- Body of an optical encoder on the rear of a motor. Lengths run rearward from its mounting face.
- Motor: 26 mm pilot bore, at least 4 deep; four M4 screws on a 68 mm circle at 45°.
- Shaft: in two bearings 10 x 19 x 5, bonded, at 1 to 6 and 11 to 16. A flange on it turns from 18 back. Its glass disc, 40 mm across, lies at 19.5 to 20.5.
- Board: 58 mm across, behind the disc, with a detector 1.7 high on its front that must stand 0.3 from the disc. Three M3x6 at 90°, 210° and 330° and two 2 mm dowels at 30° and 150°, all on a 50 mm circle.
- Light source: 4.7 mm can, 17.5 below the axis, shining rearward.
- About 100 °C.
- 20,000 a year.

The reading gap fixes the height: disc at 20.5, plus 0.3, plus 1.7 for the detector, puts the board's seat at 22.5. That seat is faced, and the dowel holes reamed, from the turned bore, because the detector must sit true to the shaft's axis.

A380 is die-cast. The 25.97 mm spigot, the mounting face and the 19.03 mm bearing bore are turned in one chucking. The bore leaves 0.03 mm for adhesive and ends in a stop at 16, against which the rear bearing rests. The hub ends at 17.5, half a millimetre short of the turning flange.

A 3 mm wall of 29 mm radius surrounds the disc and carries the board's rim. Posts for the screws and dowels stand just outside the disc. A floor from 10 to 12.5 holds the light source in a 4.75 mm hole, with a second hole beside it for its wires.

CAD program (CadQuery, mm):

```python
"""Encoder housing."""

import math
import cadquery as cq

STOCK = 0.8  # on faces that are machined
CORE_DRAFT = 2
LEAD_IN = 0.5
FRAME = 130
ENCODER_BEARING = (10, 19, 5, 12.9)  # 6800
SPIGOT_D = 26
CAP_HOLE = 4.5
ENCODER_R, ENCODER_WALL, ENCODER_FLOOR = 29, 3, (10, 12.5)
EAR_R, EAR_AT, EAR_T, SPIGOT_H, ENCODER_HUB_H = 5, 34, 4, 4, 17.5
ENCODER_BEARING_AT, ENCODER_LIP_D, ENCODER_BORE, ENCODER_SPIGOT_D = 1, 16, ENCODER_BEARING[1] + 0.03, SPIGOT_D - 0.03
SPACER = (18.9, 16.5, 5)  # between the outer rings; a 10 N weight on the front inner ring preloads the pair while their adhesive cures
ENCODER_STOP = ENCODER_BEARING_AT + 2 * ENCODER_BEARING[2] + SPACER[2]
POST_AT, POST_R, POST_ANGLE, POST_THREAD, POST_DRILL = 25, 3.8, 90, 5.5, 7.5
DOWEL_D = 2
DOWEL_DRILL = 1.9
DOWEL_DEPTH = 4
DOWEL_BOSS = 2.8
DOWEL_ANGLES = (30, 150)
DISC_T = 1
DISC_AT = 19.5
DETECTOR, READ_GAP = (6, 5, 1.7), 0.3
ENCODER_H = DISC_AT + DISC_T + READ_GAP + DETECTOR[2]
LED_AT = (0, -17.5)
LED_HOLE = 4.75
WIRE_HOLE_AT = (0, -23.3)
WIRE_HOLE = 3.8


def tan(degrees):
    return math.tan(math.radians(degrees))


def polar(r, degrees):
    return r * math.cos(math.radians(degrees)), r * math.sin(math.radians(degrees))


def circle_of(r, count, start=0):
    return [polar(r, start + 360 * k / count) for k in range(count)]


EARS = circle_of(EAR_AT, 4, 45)
POSTS = circle_of(POST_AT, 3, POST_ANGLE)
DOWELS = [polar(POST_AT, a) for a in DOWEL_ANGLES]


def revolved(points):
    """A round feature from its outline in radius and z."""
    return cq.Workplane("XZ").polyline(points).close().revolve(360, (0, 0, 0), (0, 1, 0))


def rounds(z, centres, radius, height, taper=0):
    return cq.Workplane("XY", origin=(0, 0, z)).pushPoints(centres).circle(radius).extrude(height, taper=taper)


def ear(reach, root):
    """A lug on a casting's parting line, with its round end at reach."""
    return (
        cq.Workplane("XY", origin=(0, 0, -STOCK))
        .moveTo(root, -EAR_R)
        .lineTo(reach, -EAR_R)
        .threePointArc((reach + EAR_R, 0), (reach, EAR_R))
        .lineTo(root, EAR_R)
        .close()
        .extrude(EAR_T + STOCK, taper=CORE_DRAFT)
    )


def tapped(d, pitch, thread, drilled):
    """A blind thread down from z = 0 as a solid: the thread at its major diameter, then the tap drill's hole and point."""
    core = (d - pitch) / 2
    return revolved([(0, 0), (d / 2, 0), (d / 2, -thread), (core, -thread), (core, -drilled), (0, -drilled - core * tan(20))])


def pin_hole(d, drill, depth):
    """A reamed hole for a pin, down from z = 0."""
    core = drill / 2
    return revolved([(0, 0), (d / 2 + 0.3, 0), (d / 2, -0.3), (d / 2, -depth), (core, -depth), (core, -depth - 1), (0, -depth - 1 - core * tan(20))])


def encoder_casting():
    (low, high), top, stop = ENCODER_FLOOR, ENCODER_H + STOCK, ENCODER_STOP - 0.5
    hub, inside, bore, lip = SPIGOT_D / 2 + 0.4, ENCODER_R - ENCODER_WALL, ENCODER_BEARING[1] / 2 - 0.3, ENCODER_LIP_D / 2
    section = [(bore, -SPIGOT_H - STOCK), (hub, -SPIGOT_H - STOCK), (hub + 0.6, low), (inside - 0.4, low), (inside + 0.1, -STOCK), (ENCODER_R + 0.4, -STOCK), (ENCODER_R, top),
               (inside + 0.1, top), (inside - 0.4, high), (hub, high), (hub - 0.4, ENCODER_HUB_H), (lip - 0.1, ENCODER_HUB_H), (lip, stop), (bore - 0.55, stop)]
    floor_corners = cq.selectors.BoxSelector((0, low - 1, -1), (ENCODER_R, high + 1, 1))
    outline = cq.Sketch().polygon(section + section[:1]).vertices(floor_corners).fillet(0.8)
    casting = cq.Workplane("XZ").placeSketch(outline).revolve(360, (0, 0, 0), (0, 1, 0))

    lug = ear(EAR_AT, inside + 1)
    for angle in (45, 135, 225, 315):
        casting = casting.union(lug.rotate((0, 0, 0), (0, 0, 1), angle))

    return (
        casting
        .union(rounds(high - 1, POSTS, POST_R, top - high + 1, taper=3))
        .union(rounds(high - 1, DOWELS, DOWEL_BOSS, top - high + 1, taper=3))
        .cut(rounds(-STOCK, EARS, CAP_HOLE / 2 + 0.2, EAR_T + STOCK, taper=2.5))
        .cut(rounds(low - 1, [WIRE_HOLE_AT], WIRE_HOLE / 2 + 0.1, high - low + 2, taper=3))
    )


spigot, bore = ENCODER_SPIGOT_D / 2, ENCODER_BORE / 2
turned = [(0, -10), (FRAME / 2, -10), (FRAME / 2, 0), (spigot, 0), (spigot, LEAD_IN - SPIGOT_H), (spigot - LEAD_IN, -SPIGOT_H), (bore + LEAD_IN, -SPIGOT_H), (bore, LEAD_IN - SPIGOT_H), (bore, ENCODER_STOP), (0, ENCODER_STOP)]
above = cq.Workplane("XY", origin=(0, 0, ENCODER_H)).rect(FRAME, FRAME).extrude(10)
housing = encoder_casting().cut(revolved(turned)).cut(above)

thread = tapped(3, 0.5, POST_THREAD, POST_DRILL)
for x, y in POSTS:
    housing = housing.cut(thread.translate((x, y, ENCODER_H)))

dowel_hole = pin_hole(DOWEL_D, DOWEL_DRILL, DOWEL_DEPTH)
for x, y in DOWELS:
    housing = housing.cut(dowel_hole.translate((x, y, ENCODER_H)))

housing = housing.cut(rounds(0, [LED_AT], LED_HOLE / 2, ENCODER_H))

result = housing
```
